- Splash cover over three motors on a robot's elbow: near side, top and far side. 300 a year.
- Datum: the elbow axis; x backward, y along the axis, z up.
- Motors 130 mm square at (y, z) = (138.5, 157.6), (138.5, 292.4) and (0, 225), reaching back to x = 134. The first two have sockets out to y = 224, with leads beyond.
- They stand on a plate from x = -100 to -80. Its top edge is at z = 360 and its far edge at y = 286. M5 threads at x = -90: in the top at y = 120 and 250, in the far edge at z = 170 and 320. On the near side the plate spreads to y = -121.
- A rear wall joins at x = 140. Its foot is bent forward as far as x = 94, with its top at z = 87.
- Below the far side lies another box, its top at z = 127 as far as x = 80 and at z = 85 from there to its end at x = 92.

Three bends in one 2 mm DC01 sheet wrap the motors closely. The roof lies at z = 362, 2.6 mm clear of the upper motor, and slopes down from y = 50 to the near wall at y = -72, since the third motor sits lower. The far wall stands out at y = 288 to leave room for plugs and leads.

At the front, the roof and far wall lap 19 mm over the plate's edges, and four M5 screws hold them there. On the near side the plate is wider than the hood, so the sheet is cut back to end 1 mm behind it.

The far wall's lower edge is stepped to match the box below: at z = 128 as far as x = 81, then down to 87. A small notch clears the rear wall's bend. All of this is laser-cut in the flat, so the odd outline needs no tooling.

The model, in build123d:

```python
"""Wrist box hood."""

import math
from typing import NamedTuple
from build123d import *

X, Y, Z = Vector(1, 0, 0), Vector(0, 1, 0), Vector(0, 0, 1)
CUT = Mode.SUBTRACT
PITCH = {3: 0.5, 4: 0.7, 5: 0.8, 6: 1, 8: 1.25, 10: 1.5, 12: 1.75, 16: 2}  # ISO coarse threads
CLEAR = {3: 3.4, 4: 4.5, 5: 5.5, 6: 6.6, 8: 9, 10: 11, 12: 13.5, 16: 17.5}  # clearance holes


def facing(point, up, x=None, turn=0):
    """A place at point whose z is up, turned about it."""
    x = x or (Y if abs(Vector(up).X) > 0.9 else X)
    return Plane(origin=point, x_dir=x, z_dir=up).location * Rot(0, 0, turn)


def spot(place, x=0, y=0, z=0):
    return (place * Pos(x, y, z)).position


def way(place, direction=Z):
    return spot(place, *direction) - place.position


def polar(radius, angle):
    return radius * math.cos(math.radians(angle)), radius * math.sin(math.radians(angle))


def around(place, circle, angles, z=0):
    """Points on a bolt circle; angles is a list, or a count of even steps that straddle the x axis."""
    angles = [(k + 0.5) * 360 / angles for k in range(angles)] if isinstance(angles, int) else angles
    return [spot(place, *polar(circle / 2, a), z) for a in angles]


def side(y):
    """The plane at y, drawn in (x, z); it extrudes toward -y."""
    return Plane.XZ.offset(-y)


def level(z):
    return Plane.XY.offset(z)


def station(x):
    """The plane at x, drawn in (y, z)."""
    return Plane.YZ.offset(x)


def rounded(corners):
    """A face through corners (u, v) or (u, v, radius)."""
    points, runs = [Vector(c[0], c[1]) for c in corners], []
    for k, (corner, here) in enumerate(zip(corners, points)):
        radius = corner[2] if len(corner) > 2 else 0
        back, on = (points[k - 1] - here).normalized(), (points[(k + 1) % len(points)] - here).normalized()
        half = math.radians(back.get_angle(on)) / 2
        reach = radius / math.tan(half)
        runs.append([here + back * reach, here + (back + on).normalized() * (radius / math.sin(half) - radius), here + on * reach] if radius else [here])
    return joined(runs)


def joined(runs):
    edges = []
    for run, following in zip(runs, [*runs[1:], runs[0]]):
        edges += [Edge.make_three_point_arc(*run)] if len(run) == 3 else []
        edges += [Edge.make_line(run[-1], following[0])] if (following[0] - run[-1]).length > 1e-6 else []
    face = Face(Wire(edges))
    return face if face.normal_at().Z > 0 else -face


def block(x0, x1, y0, y1, z0, z1, radius=0, mode=Mode.ADD):
    solid = Solid.make_box(x1 - x0, y1 - y0, z1 - z0, Plane((x0, y0, z0)))
    add(solid.fillet(radius, solid.edges()) if radius else solid, mode=mode)


class Holes(NamedTuple):
    """Holes of one size, entered at points. kind: drill, ream or bore, any of them blind, tap (blind) or tap through; depth: of the full size."""
    points: list
    into: Vector
    d: float
    depth: float
    kind: str = "drill"
    onward: float = 0  # how far the tap drill goes, where it breaks through beyond the thread

    @property
    def drill(self):
        return round(self.d - PITCH[self.d] + 0.001, 1) if "tap" in self.kind else self.d

    @property
    def drilled(self):
        return self.onward or self.depth + (3 * PITCH[self.d] if self.kind == "tap" else 0)


def drill(patterns):
    """Takes holes out of the piece in hand; threads are drawn at their major diameter."""
    tools = []
    for holes in patterns:
        r, core = holes.d / 2, holes.drill / 2
        foot = [(core, holes.depth), (core, holes.drilled), (0, holes.drilled + 0.6 * core)] if holes.kind == "tap" else [(0, holes.depth + 0.6 * r * ("blind" in holes.kind))]
        tool = Solid.revolve(Plane.XZ * rounded([(0, 0), (r, 0), (r, holes.depth), *foot]), 360, Axis.Z)
        tools += [facing(p, holes.into) * tool for p in holes.points]
    add(tools, mode=CUT)


class Folded(NamedTuple):
    """Bent sheet: one of its faces runs through points on plane, the metal lies to their left, and it is width wide."""
    plane: Plane
    points: list
    width: float
    thickness: float = 2

    @property
    def radius(self):
        return self.thickness * (1.5 if self.thickness > 3 else 1)


def fold(sheet):
    points = [Vector(*p) for p in sheet.points]
    runs = [(b - a).normalized() for a, b in zip(points, points[1:])]
    near, far = [], []
    for point, before, after in zip(points, [runs[0], *runs], [*runs, runs[-1]]):
        bend = before.cross(after).Z
        mitre = Z.cross(before + after) * (sheet.thickness / (1 + before.dot(after)))
        radii = (0, 0) if abs(bend) < 1e-6 else (sheet.radius + sheet.thickness, sheet.radius)[:: 1 if bend > 0 else -1]
        near.append((point.X, point.Y, radii[0]))
        far.append((point.X + mitre.X, point.Y + mitre.Y, radii[1]))
    extrude(sheet.plane * rounded(near + far[::-1]), sheet.width)


NECK_END = 380
NECK_TOP = 200
BOX_HALF, BOX_END, BOX_FLOOR = 216, 760, 4
EARTH_POINTS = [Vector(NECK_END, y, 22) for y in (-20, 20)]
BOX_POINTS = [Vector(NECK_END, y, z) for y in (-184, 184) for z in (57, 147)]
RING_R = 268
DECK = 402
J1_PAD_TOP = 405
J1_BOX = (-32, 165, 56, 312, 768)  # x, x, y, y, top
HOUSING_FAR = 77
PORT = Vector(168, -166, 466)
CONDUIT_DROP = 10
GROMMET_HOLE = 44
J1_BOX_POINTS = [Vector(J1_BOX[0] - 15, y, J1_PAD_TOP) for y in (130, 175, 220)]
J2_BOX = (-385, -165, 381, 424, 770)  # front, rear, far y, bottom, top
J2_BOX_POINTS = [Vector(J2_BOX[1] + 16, HOUSING_FAR, z) for z in (645, 695, 750)]
GLANDS, GLAND_SCREWS = [facing((J1_BOX[0], 268, J1_PAD_TOP), Y, -X), facing((J2_BOX[1], HOUSING_FAR, 560), Z, X)], [(15, 0, z) for z in (-18, 18)]  # x out of the box
STRAP_POINTS = [Vector(x, -RING_R, 380) for x in (-88, -62)]
STAY_POINTS = [Vector(228, PORT.Y, z) for z in (450, 474)]
FOOT_HOLE = 17
HAND_CIRCLE = 144
PLATE_SCREWS = [(0, -16), (0, 16)]
J3_PAD_HALF = 90
J3_STEP = -62
CHAMBER_BACK = -100
PLATE_THICK = 20
MOTOR_FACE = CHAMBER_BACK + PLATE_THICK
LOBE_FAR = 288
LOBE_TOP = 362
HANGER_POINTS = [Vector(-276, -152, 252), Vector(-254, -152, 274)]
CLAMP_EARS = [(-21, -28), (21, -28)]
J3_BOX_POINTS = [[Vector(x, -38, -J3_PAD_HALF) for x in (-55, 55)], [Vector(J3_PAD_HALF, -38, z) for z in (-55, 55)]]
MOTOR_PLATE = facing(X * CHAMBER_BACK, X)  # the plate is drawn in the elbow's (y, z)
HOOD_POINTS = [[Vector(y, LOBE_TOP - 2, PLATE_THICK / 2) for y in (120, 250)], [Vector(LOBE_FAR - 2, z, PLATE_THICK / 2) for z in (170, 320)]]
SHEET, THICK_SHEET, BRACKET = 2, 3, 5
FOAM_FITTED = 2
TRAY_HALF, TRAY_RIM = BOX_HALF - SHEET - FOAM_FITTED, NECK_TOP - SHEET - FOAM_FITTED
LID_POINTS = [[Vector(498, j * BOX_HALF, z) for z in (41, 163)] for j in (-1, 1)]
SOCKETS = [facing((BOX_END, y, 100), X, Z) for y in (-80, 80)]  # power and signal
SOCKET_SPANS = (130, 103)
SOCKET_SCREWS = [[(i * span / 2, j * 16) for i in (-1, 1) for j in (-1, 1)] for span in SOCKET_SPANS]
SOCKET_FIXINGS = [socket * Pos(*p) for socket, points in zip(SOCKETS, SOCKET_SCREWS) for p in points]
TRAY_TOP = BOX_FLOOR + THICK_SHEET
BOARD = Pos(560, 110, TRAY_TOP)
BOARD_SIZE = (80, 50)
BOARD_HOLES = [(i * (BOARD_SIZE[0] / 2 - 5), j * (BOARD_SIZE[1] / 2 - 5)) for i in (-1, 1) for j in (-1, 1)]
INLET_HOLE, ENTRY_HOLE = 53, 72
GLAND = (80, 100)
GLAND_SET_IN = SHEET + 0.5
J1_GROMMET, J2_GROMMET = (gland * facing((-GLAND_SET_IN, 62, 0), X, up) for gland, up in zip(GLANDS, (Y, Z)))
ENTRIES = [facing((NECK_END + THICK_SHEET, y, 100), X, Z) for y in (-56, 56)]  # power and signal leads leave the rear box
EAR_LENGTH, EAR_LIP = BOX_END - NECK_END - 2 * THICK_SHEET, 40  # the ears carry the tray's rear wall
REAR_POINTS = [Vector(BOX_END, y, z) for y in (-186, 186) for z in (57, 147)]
J2_SECTION = [(J2_BOX[1] - SHEET, J2_BOX[4]), (J2_BOX[0] + 17, J2_BOX[4]), (J2_BOX[0], J2_BOX[4] - 17), (J2_BOX[0], J2_BOX[3] + 92), (J2_BOX[0] + 94, J2_BOX[3]), (J2_BOX[1] - SHEET, J2_BOX[3])]
J2_SEAM = 1.5  # the front is a panel of its own, welded from inside
J2_PANELS = {"hood": J2_SECTION[:3], "front": [(J2_BOX[0], J2_SECTION[2][1] - J2_SEAM), (J2_BOX[0], J2_SECTION[3][1] + J2_SEAM)], "floor": J2_SECTION[3:]}
J3_BOX_Z = (-J3_PAD_HALF - SHEET, 127)
J3_BOX_NEAR = J3_STEP + 2
J3_BOX_PLAN = [(-204, LOBE_FAR), (-204, 187), (-116, 156), (-116, J3_BOX_NEAR)]
J3_BOX_REAR = J3_PAD_HALF + SHEET
ELBOW_INLET = facing((J3_BOX_PLAN[2][0], 104, 52), -X)
HOOD_REAR, HOOD_FOOT = 142, 87
HOOD_SECTION = [(LOBE_FAR, HOOD_FOOT), (LOBE_FAR, LOBE_TOP), (50, LOBE_TOP), (-72, 294), (-72, 130)]
STRAP_Y, STRAP_CLAMP = -306, (-16, 452)
CLAMP_RISE = 32
TURRET_CLAMPS = [facing((STRAP_CLAMP[0], STRAP_Y, STRAP_CLAMP[1]), -Y), facing(PORT + Vector(CLAMP_RISE, -46, -CONDUIT_DROP), -X)]
PLATE_CLAMP = 72
HANGER_TILT, HANGER_DROP = 32, 22
HANGER = Pos(HANGER_POINTS[0]) * Rot(0, -HANGER_TILT, 0)  # x along the hanger's foot
HANGER_CLAMP = HANGER * facing((52, -55, -HANGER_DROP), -Z, turn=20)
SHEETS = {
    "rear_box_tray": Folded(side(TRAY_HALF), [(NECK_END, TRAY_RIM), (NECK_END, BOX_FLOOR), (BOX_END, BOX_FLOOR), (BOX_END, TRAY_RIM)], 2 * TRAY_HALF, THICK_SHEET),
    "rear_box_lid": Folded(station(NECK_END), [(BOX_HALF, BOX_FLOOR), (BOX_HALF, NECK_TOP), (-BOX_HALF, NECK_TOP), (-BOX_HALF, BOX_FLOOR)], BOX_END - NECK_END),
    "rear_box_ear": Folded(level(-77), [(0, 54), (0, 0), (EAR_LENGTH, 0), (EAR_LENGTH, EAR_LIP)], 154, BRACKET),
    "box_foot": Folded(level(-25), [(0, 27), (0, 0), (27, 0)], 50, THICK_SHEET),
    "j1_box_top": Folded(side(J1_BOX[3] - SHEET), [(J1_BOX[1] - SHEET, J1_BOX[4]), (J1_BOX[0], J1_BOX[4]), (J1_BOX[0], J1_PAD_TOP + SHEET), (J1_BOX[0] - 25, J1_PAD_TOP + SHEET)], J1_BOX[3] - J1_BOX[2] - 2 * SHEET),
    "j1_box_wall": Folded(level(J1_PAD_TOP), [(J1_BOX[0], J1_BOX[2]), (J1_BOX[1], J1_BOX[2]), (J1_BOX[1], J1_BOX[3]), (J1_BOX[0], J1_BOX[3])], J1_BOX[4] - J1_PAD_TOP),
    "gland_plate": Folded(level(-GLAND[0] / 2), [(-GLAND_SET_IN - THICK_SHEET, GLAND[1]), (-GLAND_SET_IN - THICK_SHEET, 0), (25, 0)], GLAND[0], THICK_SHEET),
    **{f"j2_box_{name}": Folded(side(J2_BOX[2] - SHEET), points, J2_BOX[2] - SHEET - HOUSING_FAR) for name, points in J2_PANELS.items()},
    "j2_box_back": Folded(level(J2_BOX[3]), [(J2_BOX[1] + 27, HOUSING_FAR + SHEET), (J2_BOX[1], HOUSING_FAR + SHEET), (J2_BOX[1], J2_BOX[2]), (J2_BOX[0], J2_BOX[2])], J2_BOX[4] - J2_BOX[3]),
    "j3_box_front": Folded(level(J3_BOX_Z[0] + SHEET), [(J3_BOX_PLAN[0][0], LOBE_FAR - SHEET), *J3_BOX_PLAN[1:]], J3_BOX_Z[1] - J3_BOX_Z[0] - SHEET),
    "j3_box_back": Folded(level(J3_BOX_Z[0] + SHEET), [(J3_BOX_REAR, J3_BOX_NEAR), (J3_BOX_REAR, LOBE_FAR), J3_BOX_PLAN[0]], J3_BOX_Z[1] - J3_BOX_Z[0] - SHEET),
    "wrist_box_hood": Folded(station(CHAMBER_BACK + 1), HOOD_SECTION, HOOD_REAR - SHEET - CHAMBER_BACK - 1),
    "wrist_box_back": Folded(side(LOBE_FAR), [(J3_BOX_REAR + 2, HOOD_FOOT - SHEET), (HOOD_REAR, HOOD_FOOT - SHEET), (HOOD_REAR, LOBE_TOP)], LOBE_FAR - HOOD_SECTION[-1][0]),
    "turret_strap": Folded(station(-102), [(-RING_R, 369), (-RING_R, DECK + 5), (STRAP_Y + BRACKET, DECK + 5), (STRAP_Y + BRACKET, 482)], 124, BRACKET),
    "turret_stay": Folded(level(PORT.Z - CONDUIT_DROP - 26), [(242, PORT.Y), (PORT.X + CLAMP_RISE, PORT.Y), (PORT.X + CLAMP_RISE, PORT.Y - 78)], 62, BRACKET),
    "elbow_hanger": Folded(Plane(HANGER * station(-10).location), [(-76, -HANGER_DROP), (0, -HANGER_DROP), (0, 18)], 98, BRACKET),
}


def through(points, into, size, tapped=False, thickness=BRACKET):
    return Holes(points, into, size, thickness, "tap through") if tapped else Holes(points, into, CLEAR[size], thickness)


def clamp_threads(place):
    return through([spot(place, *p) for p in CLAMP_EARS], -way(place), 5, True)


SHEET_HOLES = {
    "rear_box_tray": [
        through(BOX_POINTS, X, 8),
        through(EARTH_POINTS, X, 6),
        through(REAR_POINTS, -X, 6),
        Holes([entry.position for entry in ENTRIES], -X, ENTRY_HOLE, THICK_SHEET),
        through([place.position for place in SOCKET_FIXINGS], -X, 4),
        through([spot(BOARD, *p) for p in BOARD_HOLES], -Z, 3, True, THICK_SHEET),
    ],
    "rear_box_lid": [through(points, Y * j, 5) for points, j in zip(LID_POINTS, (1, -1))],
    "rear_box_ear": [
        through([Vector(0, BOX_HALF - SHEET - BOX_POINTS[-1].Y, z) for z in (-45, 45)], X, 8),
        through([Vector(LID_POINTS[0][0].X - NECK_END - THICK_SHEET, 0, z) for z in (-61, 61)], Y, 5, True),
        through([Vector(EAR_LENGTH, BOX_HALF - SHEET - REAR_POINTS[-1].Y, z) for z in (-45, 45)], -X, 6, True),
    ],
    "box_foot": [through([X * FOOT_HOLE], Y, 6)],
    "gland_plate": [through([Vector(*p) for p in GLAND_SCREWS], Y, 6), Holes([(GLANDS[0].inverse() * J1_GROMMET).position], -X, GROMMET_HOLE, THICK_SHEET)],
    "j1_box_top": [through(J1_BOX_POINTS, Z, 6)],
    "j2_box_back": [through(J2_BOX_POINTS, Y, 6)],
    "j3_box_front": [
        Holes([ELBOW_INLET.position], X, INLET_HOLE, SHEET),
        Holes([Vector(J3_BOX_PLAN[0][0], 276, z) for z in (-48, 66)] + [Vector(J3_BOX_PLAN[2][0], y, -80) for y in (28, 88)], X, 9, SHEET),  # vents and drains
    ],
    "j3_box_back": [through(J3_BOX_POINTS[1], X, 5)],
    "wrist_box_hood": [through([spot(MOTOR_PLATE, *p) for p in points], into, 5) for points, into in zip(HOOD_POINTS, (Z, Y))],
    "turret_strap": [through(STRAP_POINTS, -Y, 6), clamp_threads(TURRET_CLAMPS[0])],
    "turret_stay": [through(STAY_POINTS, -Y, 6), clamp_threads(TURRET_CLAMPS[1])],
    "elbow_hanger": [through(HANGER_POINTS, -Y, 6), clamp_threads(HANGER_CLAMP)],
    "j3_box_floor": [through(J3_BOX_POINTS[0], -Z, 5)],
    "hand_hole_cover": [through(around(Location(), HAND_CIRCLE, 6), Z, 6)],
    "conduit_plate": [through([Vector(*p) for p in PLATE_SCREWS], Z, 6), clamp_threads(Pos(PLATE_CLAMP, 0, BRACKET))],
}


def bent(name):
    fold(SHEETS[name])
    if name in SHEET_HOLES:
        drill(SHEET_HOLES[name])


with BuildPart() as hood:
    bent("wrist_box_hood")
    block(-200, MOTOR_FACE + 1, -100, 62, 0, 400, mode=CUT)
    block(HOOD_REAR - 5, HOOD_REAR, 250, 300, 0, HOOD_FOOT + 3, mode=CUT)  # clear of the back's bend
    block(-200, J3_BOX_REAR - 11, 250, 300, 0, J3_BOX_Z[1] + 1, mode=CUT)

result = hood.part
```
